The back of a robot's right hand needs a cover over its motors and circuit board. Datum: centre of the wrist's mounting face; x to the thumb, y to the back, z up.
- Wrist neck: 27 mm diameter above a shoulder at z 18.7. The cover goes on from behind.
- The palm's cover meets it at y -3.5.
- Frame lugs for M2 screws: x 35.5 and -37.6, at y 3.5, z 79.6.
- A curved metal panel, 1.4 mm thick, is to lie flush in the back. It is centred on x -1.8, 69 mm wide at z 76 and 57 mm at z 54, and ends at z 41.
- Board plugs need the space along the panel's sides from z 46 to 82, and beside the middle 30 mm of its lower edge.
- Outer knuckles reach x 35.6 and -38.9 near z 108.
- Outside limits: x ±45, y 28.
- Handling loads only. Dry indoor use, visible. 100 a year.

At 100 a year a mould would not pay, and the doubly curved skin costs nothing extra to print. The shell is PA12, printed in powder and painted grey, with a 1.6 mm wall, which is enough for handling.

The neck's opening is a U, 27.4 mm wide, so the shell slides on from behind with 0.2 mm a side. Two countersunk M2 screws enter from the sides. Bosses of 5 mm run from the wall to the frame's lugs, so tightening doesn't pull the wall in.

The panel is bonded on ledges that lie 1.5 mm under the skin: 1.4 for the panel and 0.1 for glue. The ledges are interrupted for the plugs. One is 30 mm long at the lower edge, and a short one stands on each side from z 82 to 92.

Beside the outer knuckles the wall is cut back to about 1 mm to clear them.

CAD program (build123d, mm):

```python
"""Right back shell."""

import functools
import math
from bisect import bisect
from itertools import accumulate
from build123d import *

BOND = 0.1
NECK_D = 30
NECK_TOP = 21.5
SIDE_SCREW, SIDE_LUGS = (3.5, 79.6), ((31.8, 35.5), (-37.6, -34.7))
SEAM_Y = -3.4
SHELL_WALL = 1.6
PANEL_T = 1.4
BACK_ROWS = [(18.8, -18.8, 19, 15, 2.6, 0), (19.6, -23.5, 23.6, 16.7, 2.7, 0), (21.3, -27.4, 27.7, 18.2, 2.9, 0), (25, -30.7, 31.2, 19.6, 3.2, 0), (31, -33.5, 34.1, 21, 3.4, 0), (40, -35.9, 35.9, 22.2, 3.5, 0),
             (55, -38.3, 37.4, 22.9, 3.8, 0), (75, -39.7, 37.8, 22.4, 4.3, 0), (95, -40.4, 37.6, 20, 5.1, 0.1), (110, -40.8, 37.5, 17, 5.8, 0.4), (124, -40.6, 37.3, 13.7, 6.1, 0.7)]
CREASES, CREASE_W = (-20.4, -1.4, 17.4), 5
FRONT_ROWS = [(18.8, -12.6, -12.2, 0.4, 8, 2.8), (19.6, -13.9, -14, 1.2, 10, 2.9), (21.3, -14.5, -15.1, 3, 12, 3), (25, -14, -15.5, 5.8, 14, 3.1), (31, -13.3, -15.3, 8.8, 15, 3.3), (40, -12.2, -14.4, 10.6, 15.5, 3.6),
              (55, -10.2, -12.6, 12.6, 16, 4.2), (68, -9.1, -11, 13.2, 16, 4.5), (80, -8.7, -9.8, 9.8, 17.5, 5), (90, -8.6, -9.2, 5.8, 18.5, 5.5), (99, -8.6, -8.8, 2.6, 19, 6), (106, -8.6, -8.6, 0.8, 19, 6)]
BALL_W = (18, 14.5)  # flanks of the thumb's ball, towards the little finger and the thumb
PANEL_EDGE = [(38, 115), (37.3, 102), (34.6, 76), (31.9, 63), (28.4, 54), (22.3, 47.2), (11.5, 42.5), (0, 41.2)]  # half of it, from the palm's middle
PANEL_MIDDLE = -1.8
PANEL_SIDE_Y = 9.6
LEDGE_W = 2.5
LEDGE_L, LEDGE_TOP = 30, 46  # the ledge under the panel's lower edge ends short of the outer finger motors' plugs and the multiplexer beside them
SHELL_TOP, SHELL_CORNER = ((-42, 111.2), (39, 113.8)), 4.5


def level(y):
    """The plane at that y, drawn on in x and z; it faces the palm side."""
    return Plane.XZ.offset(-y)


def outline(points, radius=0):
    """A closed polygon; a third number rounds that corner, radius rounds all the others."""
    with BuildSketch() as shape:
        with BuildLine():
            Polyline(*[p[:2] for p in points], close=True)
        make_face()
        for p in points:
            if r := p[2] if len(p) > 2 else radius:
                fillet(shape.vertices().sort_by_distance((p[0], p[1], 0))[0], r)
    face = shape.sketch.face()
    return face if face.normal_at().Z > 0 else -face


def rod(d, plane, length):
    """A drill's or a boss's cylinder from a plane along its normal."""
    return Solid.make_cylinder(d / 2, length, plane)


def sink(d, plane):
    """A 90 degree countersink of that diameter in the plane, which narrows along its normal."""
    return Solid.make_cone(d / 2 + 0.5, 0, d / 2 + 0.5, plane.offset(-0.5))


def between(rows, z):
    """The row at height z, on curves that pass through the given rows and never overshoot them."""
    rates = [[(v - u) / (b[0] - a[0]) for u, v in zip(a, b)] for a, b in zip(rows, rows[1:])]
    slopes = [rates[0], *([2 * p * q / (p + q) if p * q > 0 else 0 for p, q in zip(a, b)] for a, b in zip(rates, rates[1:])), rates[-1]]
    k = min(max(bisect([r[0] for r in rows], z) - 1, 0), len(rows) - 2)
    h = rows[k + 1][0] - rows[k][0]
    t = (z - rows[k][0]) / h
    return [(1 + 2 * t) * (1 - t) ** 2 * a + t * (1 - t) ** 2 * h * p + t * t * (3 - 2 * t) * b + t * t * (t - 1) * h * q for a, b, p, q in zip(rows[k], rows[k + 1], slopes[k], slopes[k + 1])]


def spaced(points, count):
    """So many points at even steps along a polyline."""
    run = [0, *accumulate(math.dist(a, b) for a, b in zip(points, points[1:]))]
    spots = [(min(bisect(run, s := run[-1] * k / (count - 1)) - 1, len(points) - 2), s) for k in range(count)]
    return [tuple(a + (b - a) * (s - run[i]) / (run[i + 1] - run[i]) for a, b in zip(points[i], points[i + 1])) for i, s in spots]


def full(angle, n):
    """A point of the unit superellipse."""
    c, s = math.cos(angle), math.sin(angle)
    size = (abs(c) ** n + abs(s) ** n) ** (-1 / n)
    return c * size, s * size


@functools.cache
def palm_section(z, side):
    """The outline of the back (side 1) or the front (-1) at height z, from the thumb's side to the little finger's."""
    _, left, right, crown, n, crease = between(BACK_ROWS, z)
    _, y_left, y_right, ball, ball_x, front_n = between(FRONT_ROWS, z)
    points = []
    for k in range(181):
        c, s = full(k * math.pi / 180, n if side > 0 else front_n)
        x = (left + right) / 2 + (right - left) / 2 * c
        if side > 0:
            y = crown - crease * sum(math.exp(-((x - at) / CREASE_W) ** 2) for at in CREASES)
        else:
            y = y_left + (y_right - y_left) * ((1 + c) / 2) ** 2 - ball * math.exp(-((x - ball_x) / BALL_W[x > ball_x]) ** 2)
        points.append((x, SEAM_Y + (y - SEAM_Y) * s, z))
    return spaced(points, 37)


@functools.cache
def palm_columns(side, inset):
    """Lines up the palm's skin, moved inward along its normal."""
    bottom, top = BACK_ROWS[0][0], (BACK_ROWS if side > 0 else FRONT_ROWS)[-1][0]
    net = [[Vector(p) for p in palm_section(bottom + (top - bottom) * (k / 70) ** 2, side)] for k in range(71)]
    columns = []
    for i in range(37):
        column = []
        for k, row in enumerate(net):
            along = row[i + 1] - row[i - 1] if 0 < i < 36 else Vector(0, side if i == 0 else -side, 0)
            normal = along.cross(net[min(k + 1, 70)][i] - net[max(k - 1, 0)][i]).normalized() * side
            column.append(row[i] - normal * inset)
        columns.append(column)
    return columns


def palm_wire(z, side, inset, past=0.0):
    """One section of the skin, closed along the seam or so far past it."""
    points = []
    for column in palm_columns(side, inset):
        k = min(max(bisect([p.Z for p in column], z) - 1, 0), len(column) - 2)
        points.append(column[k] + (column[k + 1] - column[k]) * ((z - column[k].Z) / (column[k + 1].Z - column[k].Z)))
    corners = [points[-1], *([p - Vector(0, side * past, 0) for p in (points[-1], points[0])] if past else []), points[0]]
    ends = [Vector(0, way * side * (a - b).length, 0) for way, a, b in ((1, *points[:2]), (-1, *points[-2:]))]
    return Wire([Edge.make_spline(points, ends, parameters=list(range(37)), scale=False), *(Edge.make_line(a, b) for a, b in zip(corners, corners[1:]))])


@functools.cache
def palm_skin(side, inset=0.0):
    """Half of the palm as a solid; with an inset, the room inside, which reaches past the seam."""
    bottom, top = BACK_ROWS[0][0] + inset, (BACK_ROWS if side > 0 else FRONT_ROWS)[-1][0] - 1
    fine = [(z := bottom + (top - bottom) * (k / 100) ** 2, between(BACK_ROWS, z - inset)[1]) for k in range(101)]
    return Solid.make_loft([palm_wire(z, side, inset, inset) for z, _ in spaced(fine, 30)])


def through(shape, y0, y1):
    """An outline in x and z as a body from y0 to y1."""
    with BuildPart() as body:
        with BuildSketch(level(y1)):
            add(shape)
        extrude(amount=y1 - y0)
    return body.part


def block(x0, x1, y0, y1, z0, z1):
    return Solid.make_box(x1 - x0, y1 - y0, z1 - z0, Plane((x0, y0, z0)))


def panel_room(grow):
    """The shield that the back panel takes out of the back."""
    edge = [(x + grow, z - grow * (z < 55)) for x, z in PANEL_EDGE[:-1]] + [(0, PANEL_EDGE[-1][1] - grow)]
    curve = [(PANEL_MIDDLE + x, z) for x, z in edge] + [(PANEL_MIDDLE - x, z) for x, z in edge[-2::-1]]
    with BuildSketch() as shape:
        with BuildLine():
            Spline(*curve)
            Polyline(curve[-1], (curve[-1][0], 130), (curve[0][0], 130), curve[0])
        make_face()
    return through(shape.sketch, PANEL_SIDE_Y - grow, 40)


def side_screw_planes():
    _, left, right, *_ = between(BACK_ROWS, SIDE_SCREW[1])
    return [Plane((right - 0.3, *SIDE_SCREW), z_dir=(-1, 0, 0)), Plane((left + 0.3, *SIDE_SCREW), z_dir=(1, 0, 0))]


@functools.cache
def make_back_shell():
    (left, left_z), (right, right_z) = SHELL_TOP
    with BuildPart() as ledge:  # the panel is bonded on it
        add(palm_skin(1, PANEL_T + BOND))
        add(palm_skin(1, PANEL_T + 1.3), mode=Mode.SUBTRACT)
        add(panel_room(LEDGE_W), mode=Mode.INTERSECT)
        add([panel_room(-LEDGE_W), block(-50, 50, 0, 40, LEDGE_TOP, 82), block(-50, 50, 0, 40, 92, 130)], mode=Mode.SUBTRACT)
        add([block(-50, PANEL_MIDDLE - LEDGE_L / 2, 0, 40, 0, LEDGE_TOP + 1), block(PANEL_MIDDLE + LEDGE_L / 2, 50, 0, 40, 0, LEDGE_TOP + 1)], mode=Mode.SUBTRACT)
    with BuildPart() as shell:
        add(palm_skin(1))
        add([palm_skin(1, SHELL_WALL), panel_room(BOND)], mode=Mode.SUBTRACT)
        add(ledge.part)
        add(through(outline([(left, left_z), (right, right_z), (right, 130), (left, 130)]), -10, 40), mode=Mode.SUBTRACT)
        for x, top in ((left - 1, left_z + 0.1), (right - 6, right_z - 0.1)):  # rounded corners beside the knuckles
            with BuildSketch(Plane.YZ.offset(x)):
                add(outline([(SEAM_Y - 1, top - 9), (SEAM_Y + 9, top - 9), (SEAM_Y + 9, top + 1), (SEAM_Y - 1, top + 1)]))
                add(outline([(SEAM_Y - 0.05, top - 10), (SEAM_Y + 10, top - 10), (SEAM_Y + 10, top + 0.15), (SEAM_Y - 0.05, top + 0.15, SHELL_CORNER)]), mode=Mode.SUBTRACT)
            extrude(amount=7, mode=Mode.SUBTRACT)
        add([rod(NECK_D - 2.6, Plane.XY, NECK_TOP + 1), block(1.3 - NECK_D / 2, NECK_D / 2 - 1.3, -10, 0, 0, NECK_TOP + 1)], mode=Mode.SUBTRACT)  # it slides over the neck from behind
        add(block(-39.7, 36.4, -10, 6.5, 100, 120), mode=Mode.SUBTRACT)  # room for the outer knuckles' screw heads
        for plane, seat in zip(side_screw_planes(), (SIDE_LUGS[0][1], SIDE_LUGS[1][0])):
            add(rod(5, plane.offset(0.5), abs(plane.origin.X - seat) - 0.5))
            add([sink(4.5, plane), rod(2.2, plane, 4)], mode=Mode.SUBTRACT)
    return shell.part


result = make_back_shell()
```
